A stripped fibre must lie square to a cutting disc: 0.25 coating or 0.9 buffer on one line, a 2 to 3 mm cord on another 3.2 behind, the 0.125 glass just clear of clamp faces 3.75 above the holder's seat. In mm from the disc's plane, the midline between the fibres and the seat, the bed is 15.4 wide and 2 deep with its rear wall at 7.6 and M2 threads 24.5 and 31 out, 5.3 back; clamps begin 8.5 out and reach 9 to either side, and a 0.5 thick scale lies ahead of the fibres from 5.3 to 20.7 out. A 15 wide flap with an 11.8 knuckle, centred 27.7 out, turns on a 1.5 pin 9.4 back and 6.3 up, must stop when thrown open, presses with up to 3 N through a rubber presser (33.7 to 17.5 out, from 2.3 ahead to 3.1 back) and shuts by magnet on a 14.5 × 4 plate at the front edge; 20,000 a year.

Grooves, lugs and seats in one piece at this number call for injection moulding, in ABS.

The narrow groove has a 120° floor, on which either size centres itself. It is 0.2 mm deep and 0.7 mm wide at the outer end, and ramps to 0.6 mm deep and 1 mm wide toward the disc. Glass in a 0.25 mm coating then runs 0.13 mm over the clamp faces, and in a 0.9 mm buffer 0.11 mm.

The cord's groove is 3.2 mm wide and 1.4 mm deep. It ends at a raised block where the cord's inner buffer lies in a second narrow groove.

The plate is 4 mm thick, cored from below up to 1.8 mm under its top face. Its straight rear edge sets it square against the bed's wall. The hinge lugs have gussets, and stops behind the pin for the open flap. A ledge at the front runs on beside the clamp and carries the scale's end.

The model, in CadQuery:

```python
"""Holder. The disc's plane is at x = 43.5, the midline between the fibres at y = 23 and the seat at z = 28.5; x runs toward the disc, y to the rear."""

import cadquery as cq
import math

M2_CLEAR = 2.4
DRAFT, GAP = 1, 0.2  # the taper of moulded walls and the play between moulded pieces


def span(middle, size):
    return middle - size / 2, middle + size / 2


def grown(ends, by):
    return ends[0] - by, ends[1] + by


def lean(depth, angle=DRAFT):
    return depth * math.tan(math.radians(angle))


DEPTH = 52
DECK_TOP = 30.5
SHELF_X = -7
SEAT = 28.5  # one plane under holder and lower clamps
GROOVE_D = 0.3
FIBRE_Y = 23
HOLDER_Y, HOLDER_TOP, HOLDER_PART, HOLDER_END = span(FIBRE_Y, 15.2), 32.5, 31.4, 34.3
(FINE_Y, CORD_Y), FINE_W, FINE_DEPTHS, FINE_SLOPE, FINE_RAMP = span(FIBRE_Y, 3.2), 1, (0.2, 0.6), 30, (17.5, 23)
CORD_W, CORD_DEPTH, CORD_FLOOR = 3.2, 1.4, 1.3
VEE_X, VEE_TOP = (28.6, 33.2), 33.5  # the jacket ends before this V-block, and its buffer lies in a second fine groove
HOLDER_MAIN, HOLDER_R = ((SHELF_X, 30), HOLDER_Y), 1
HOLDER_NOSE = ((0, HOLDER_END), (HOLDER_Y[0], 27.5))
LEDGE_FRONT, LEDGE_R = [(21.3, 14.1), (26.9, 14.1), (29.1, 12), (38.2, 12)], 0.7
RIM_TOP, LEDGE_BEVEL = 32.9, 0.6  # the scale's ledge, with a raised rim
RIM_BACK = [(38.2, 13), (29.5, 13), (27.3, 15.1)]
LEDGE_PLAN = [*LEDGE_FRONT, (LEDGE_FRONT[-1][0], 13.8), (HOLDER_END, 13.8), (HOLDER_END, 15.6), (LEDGE_FRONT[0][0], 15.6)]
RIM_PLAN = [*LEDGE_FRONT, *RIM_BACK, (LEDGE_FRONT[0][0], RIM_BACK[-1][1])]
SCALE_T = 0.5
SCALE_SEAT = [*RIM_BACK, (22.8, RIM_BACK[-1][1]), (22.8, 19), (HOLDER_END, 19), (HOLDER_END, 16.6), (RIM_BACK[0][0], 16.6)]
PANELS = [((-6, 2.6), (17.4, 20.4)), ((-6, 1.4), (26.8, 29.7))]
GUIDE_EAR_X, GUIDE_EAR_FOOT, GUIDE_EAR_TOP, FUNNEL_Y = (4.5, 7.2), 3.3, 34.3, (19.3, 19.9)
FENCE_W = 1.2  # ears and fences are thick enough to fill; the grooves stand 1.1 apart
HOLDER_SCREWS, HOLDER_BOSS, HOLDER_BOSS_D = [(12.5, 28.3), (19, 28.3)], 33, 4
HOLDER_CORES, HOLDER_CEILING = [((-5.7, 33), (16.7, 22)), ((-5.7, 9.5), (26.8, 29.3)), ((22, 28.7), (26.8, 29.3)), ((29.8, 33), (23.2, 26.2))], 30.7
FLAP_MID, FLAP_W, KNUCKLE_W, FLAP_LUGS_W = 15.8, 15, 11.8, 19.4
FLAP_X, KNUCKLE_X = span(FLAP_MID, FLAP_W), span(FLAP_MID, KNUCKLE_W)
PIN_Y = 32.4
PIN_Z = 34.8
PIN_D = 1.5
KNUCKLE_R = 1.8
GUSSET_Y = 28.6
FLAP_STOP_Y = 35.3
FLAP_STOP = 34.1
FLAP_TOP = 38.1
PRESSER_X = span(FLAP_MID, 12)
PRESSER_Y = (20.7, 26.1)
PRESSER_ROOM, FENCE_X, FENCE_TOP = grown(PRESSER_Y, GAP), (FLAP_X[1] + GAP, 25.4), 34.4
GRIP_RIB = span(FINE_Y, 1.4)
GRIP_BED = HOLDER_TOP - 0.05


def block(x, y, z0, z1, r=0, taper=0):
    """A block over the spans x and y from z0 to z1, with upright corners of radius r."""
    outline = cq.Sketch().rect(x[1] - x[0], y[1] - y[0])
    if r:
        outline = outline.vertices().fillet(r)
    middle = (sum(x) / 2, sum(y) / 2, z0)
    return cq.Workplane("XY", origin=middle).placeSketch(outline).extrude(z1 - z0, taper=taper)


def plan(corners, z0, z1, taper=0):
    """Extrudes an outline in x, y from z0 to z1."""
    return cq.Workplane("XY", origin=(0, 0, z0)).polyline(corners).close().extrude(z1 - z0, taper=taper)


def side(corners, x0, x1):
    """Extrudes an outline in y, z from x0 to x1."""
    return cq.Workplane("YZ", origin=(x0, 0, 0)).polyline(corners).close().extrude(x1 - x0)


def fine_groove(y, depth):
    """The groove's floor: a shallow V, on whose flanks the coating seats."""
    (y0, y1), apex = span(y, FINE_W), HOLDER_TOP - depth
    knee = apex + lean(FINE_W / 2, FINE_SLOPE)
    return [(y0, knee), (y, apex), (y1, knee)]


top, fine, cord = HOLDER_TOP, span(FINE_Y, FINE_W), span(CORD_Y, CORD_W)
holder = (
    block(*HOLDER_MAIN, HOLDER_PART, top, HOLDER_R)
    .union(block(*HOLDER_NOSE, HOLDER_PART, top))
)
base = (
    block(*HOLDER_MAIN, HOLDER_PART, SEAT, HOLDER_R, DRAFT)
    .union(block(*HOLDER_NOSE, HOLDER_PART, SEAT, taper=DRAFT))
)
ledge = (
    plan(LEDGE_PLAN, DECK_TOP + 0.1, top)
    .edges("|Z").edges("<X").edges("<Y").fillet(LEDGE_R)
    .faces("<Z").edges()
    .filter(lambda e: e.Center().x < HOLDER_END - 0.1 and e.Center().y < HOLDER_Y[0])
    .chamfer(LEDGE_BEVEL)
)
rim = (
    plan(RIM_PLAN, top, RIM_TOP)
    .edges("|Z").edges("<X").edges("<Y").fillet(LEDGE_R)
    .faces(">Z").edges().chamfer(GAP)
)
scale_seat = plan(SCALE_SEAT, top - SCALE_T, top).edges("|Z").fillet(0.3)
holder = holder.union(base).union(ledge).union(rim).cut(scale_seat)

# hinge lugs, each with a gusset and a stop for the open flap
inner, flank, outer = KNUCKLE_X[1] + GAP, FLAP_X[1] + GAP, FLAP_MID + FLAP_LUGS_W / 2
lugs = (
    cq.Workplane("YZ", origin=(inner, 0, 0))
    .moveTo(PIN_Y - KNUCKLE_R, HOLDER_PART)
    .lineTo(PIN_Y + KNUCKLE_R, HOLDER_PART)
    .lineTo(PIN_Y + KNUCKLE_R, PIN_Z)
    .threePointArc((PIN_Y, PIN_Z + KNUCKLE_R), (PIN_Y - KNUCKLE_R, PIN_Z))
    .close()
    .extrude(outer - inner)
    .union(side([(GUSSET_Y, HOLDER_PART), (PIN_Y, HOLDER_PART), (PIN_Y - 1.4, PIN_Z + 1.1), (GUSSET_Y, top)], flank, outer))
    .union(block((inner, flank + 0.1), (PIN_Y, FLAP_STOP_Y), HOLDER_PART, FLAP_STOP))
    .union(block((inner, outer), (HOLDER_Y[1] - 1, PIN_Y), HOLDER_PART, top))
    .intersect(block((inner, outer), (0, DEPTH), HOLDER_PART, FLAP_TOP, taper=DRAFT))
    .mirror("YZ", (FLAP_MID, 0, 0), union=True)
)
pin = cq.Workplane("YZ", origin=(0, PIN_Y, PIN_Z)).circle(PIN_D / 2).extrude(HOLDER_END)
holder = holder.union(lugs.cut(pin))

# ears that lead the fibre into its groove, and fences beside the presser's nose
funnel = side(
    [(FUNNEL_Y[0], top), (fine[0], top), (FUNNEL_Y[1], GUIDE_EAR_TOP), (FUNNEL_Y[0], GUIDE_EAR_TOP)],
    GUIDE_EAR_FOOT, GUIDE_EAR_X[1],
).cut(
    cq.Workplane("XZ")
    .polyline([(GUIDE_EAR_FOOT, top), (GUIDE_EAR_X[0], GUIDE_EAR_TOP), (GUIDE_EAR_FOOT, GUIDE_EAR_TOP)])
    .close()
    .extrude(-DEPTH)
)
(x0, x1), y = FENCE_X, PRESSER_ROOM[1]
fences = (
    plan([(x0, y), (x1, y), (x1, y + FENCE_W - 0.2), (x0, y + FENCE_W + 0.2)], top, FENCE_TOP, DRAFT)
    .mirror("XZ", (0, sum(PRESSER_ROOM) / 2, 0), union=True)
)
holder = (
    holder
    .union(block((GUIDE_EAR_FOOT, GUIDE_EAR_X[1]), (cord[1], cord[1] + FENCE_W), top, GUIDE_EAR_TOP, taper=DRAFT))
    .union(block(GUIDE_EAR_X, (fine[1], cord[0]), top, GUIDE_EAR_TOP, taper=DRAFT))
    .union(funnel)
    .union(fences)
    .union(block(VEE_X, (PRESSER_ROOM[0] - FENCE_W, PRESSER_ROOM[0]), top, VEE_TOP, taper=DRAFT))
    .union(block(VEE_X, grown(cord, FENCE_W - GAP), top, VEE_TOP, taper=DRAFT))
)

# the grooves, and the sunk bed under the presser's rib
(f0, f1), floor = span(CORD_Y, CORD_FLOOR), top - CORD_DEPTH
knee = floor + (CORD_W - CORD_FLOOR) / 2
shallow, deep = ([(fine[0], top + GAP), *fine_groove(FINE_Y, depth), (fine[1], top + GAP)] for depth in FINE_DEPTHS)
ramp = (
    cq.Workplane("YZ", origin=(FINE_RAMP[0], 0, 0))
    .polyline(shallow).close()
    .workplane(offset=FINE_RAMP[1] - FINE_RAMP[0])
    .polyline(deep).close()
    .loft(ruled=True)
)
(b0, b1), vee = span(CORD_Y, FINE_W), fine_groove(CORD_Y, FINE_DEPTHS[1])
holder = (
    holder
    .cut(side(shallow, SHELF_X, FINE_RAMP[0]))
    .cut(ramp)
    .cut(side(deep, FINE_RAMP[1], HOLDER_END))
    .cut(side([(cord[0], top), (cord[0], knee), (f0, floor), (f1, floor), (cord[1], knee), (cord[1], top)], SHELF_X, VEE_X[0]))
    .cut(side([(cord[0], VEE_TOP), (b0, top), *vee, (b1, top), (cord[1], VEE_TOP)], VEE_X[0], HOLDER_END))
    .cut(block(grown((PRESSER_X[0], FINE_RAMP[0]), 2 * GAP), grown(GRIP_RIB, GAP), GRIP_BED, top))
)
for x, y in PANELS:
    holder = holder.cut(block(x, y, top - GROOVE_D, top, 0.5))
for x, y in HOLDER_CORES:
    holder = holder.cut(block(x, y, SEAT, HOLDER_CEILING, 0.8, 2 * DRAFT))

bosses = (
    cq.Workplane("XY", origin=(0, 0, top))
    .pushPoints(HOLDER_SCREWS)
    .circle(HOLDER_BOSS_D / 2)
    .extrude(HOLDER_BOSS - top)
)
screws = (
    cq.Workplane("XY", origin=(0, 0, SEAT))
    .pushPoints(HOLDER_SCREWS)
    .circle(M2_CLEAR / 2)
    .extrude(HOLDER_BOSS - SEAT)
)
holder = holder.union(bosses).cut(screws)

result = holder
```
